A blank travels through a progressive die on narrow ribbons of its own strip. This lower cutting tool cuts two slots at the right end of the blank, and so frees one ribbon 12 mm wide. Here x is measured from the strip's centre line, and y from a line 617 mm behind the die's entry.

- Slots: x 220 to 226, y -9 to 31; and x 238 to 244, y -46 to 46. Corner radius 2.5 mm.
- Sheet: 2 mm stainless, 390 N/mm² in shear. The 279 mm of edge needs up to 218 kN, with some side thrust.
- The soft subplate's top lies 38 mm under the cutting face. It may be pocketed, and has scrap ways under the slots.
- Free space: x 180 to 284, y -60 to 59. A lifting plate moves around it.
- Edges must allow regrinding and cheap replacement.
- Yearly number: one.

Two long, narrow slots lie side by side here, so edge life and falling scrap decide the shape. The steel is a block of D2, 97 x 114 x 48 mm, milled, hardened, ground and wire cut.

Of the 48 mm, 38 mm stand above the subplate and 10 mm sit in a pocket. The pocket's walls take the side thrust, which two small screws should not have to do.

Each slot is straight for 10 mm, for regrinding, and then 1 mm wider on each side. A 6 mm slot thus becomes 8 mm wide below, and its slug comes free. The wall between the slots is 12 mm thick at the edge, like the ribbon, and still 10 mm below.

Two M8 screws stand at opposite corners, clear of the slots. Their heads lie 10 mm under the face, below the whole regrinding stock. Two 8 mm dowels hold the setting. The outer corners are bevelled by 5 mm.

The model, in CadQuery:

```python
"""Short side steel."""

import cadquery as cq

CLEAR, BORE = 9, 15  # M8
ROOT_R = 0.5  # inside corners and grinding reliefs of hardened pieces

STEEL_T = 38
PITCH, FIRST_STATION = 330, 1220
WINDOW_IN = 180
WINDOW_PLAY = 3
SIDE_STEEL_OUT = 280
CUTTING_LAND, BACK_RELIEF, OPENING_R, STEEL_BEVEL = 10, 1, 2.5, 5
RIBBON_W, STEM_HALF, TIE_FROM = 12, 11, 88
CROWN, SLOT = 220, 6
TRIM_Y, LENGTH, BEFORE = 617, 114, 2
SCREWS = [(200, -38), (263, 30)]
DOWELS = [(200, 20), (263, -30)]
TRIM_SINK = 10
TRIM_H = STEEL_T + TRIM_SINK
SEAT, DOWEL = 30, 8


def steel_slots():
    """A side steel's openings (x, y, width, length)."""
    ribbon = CROWN + SLOT + RIBBON_W
    dy = FIRST_STATION - BEFORE * PITCH - TRIM_Y
    cuts = [(CROWN, 48, TIE_FROM), (ribbon, STEM_HALF, 103)]
    return [(x + SLOT / 2, dy + (y0 + y1) / 2, SLOT, y1 - y0) for x, y0, y1 in cuts]


def cutting_opening(x, y, w, l, height):
    """An opening that is straight for the life of the edge, and wider below so that the scrap falls."""
    opening = (
        cq.Workplane("XY", origin=(x, y, 0))
        .rect(w, l)
        .extrude(height)
        .edges("|Z")
        .fillet(OPENING_R)
    )
    relief = (
        cq.Workplane("XY", origin=(x, y, 0))
        .rect(w + 2 * BACK_RELIEF, l + 2 * BACK_RELIEF)
        .extrude(height - CUTTING_LAND)
        .edges("|Z")
        .fillet(OPENING_R + BACK_RELIEF)
        .faces(">Z")
        .edges()
        .fillet(ROOT_R)
    )
    return opening.union(relief)


x0, x1 = WINDOW_IN + WINDOW_PLAY, SIDE_STEEL_OUT
steel = (
    cq.Workplane("XY", origin=((x0 + x1) / 2, 0, 0))
    .rect(x1 - x0, LENGTH)
    .extrude(TRIM_H)
    .edges("|Z")
    .chamfer(STEEL_BEVEL)
)

for x, y, w, l in steel_slots():
    steel = steel.cut(cutting_opening(x, y, w, l, TRIM_H))

# Counterbored screw holes and reamed dowel holes
steel = steel.cut(cq.Workplane("XY").pushPoints(SCREWS).circle(CLEAR / 2).extrude(TRIM_H))
steel = steel.cut(
    cq.Workplane("XY", origin=(0, 0, SEAT))
    .pushPoints(SCREWS)
    .circle(BORE / 2)
    .extrude(TRIM_H - SEAT)
    .faces("<Z")
    .edges()
    .fillet(ROOT_R)
)
steel = steel.cut(cq.Workplane("XY").pushPoints(DOWELS).circle(DOWEL / 2).extrude(TRIM_H))

result = steel
```
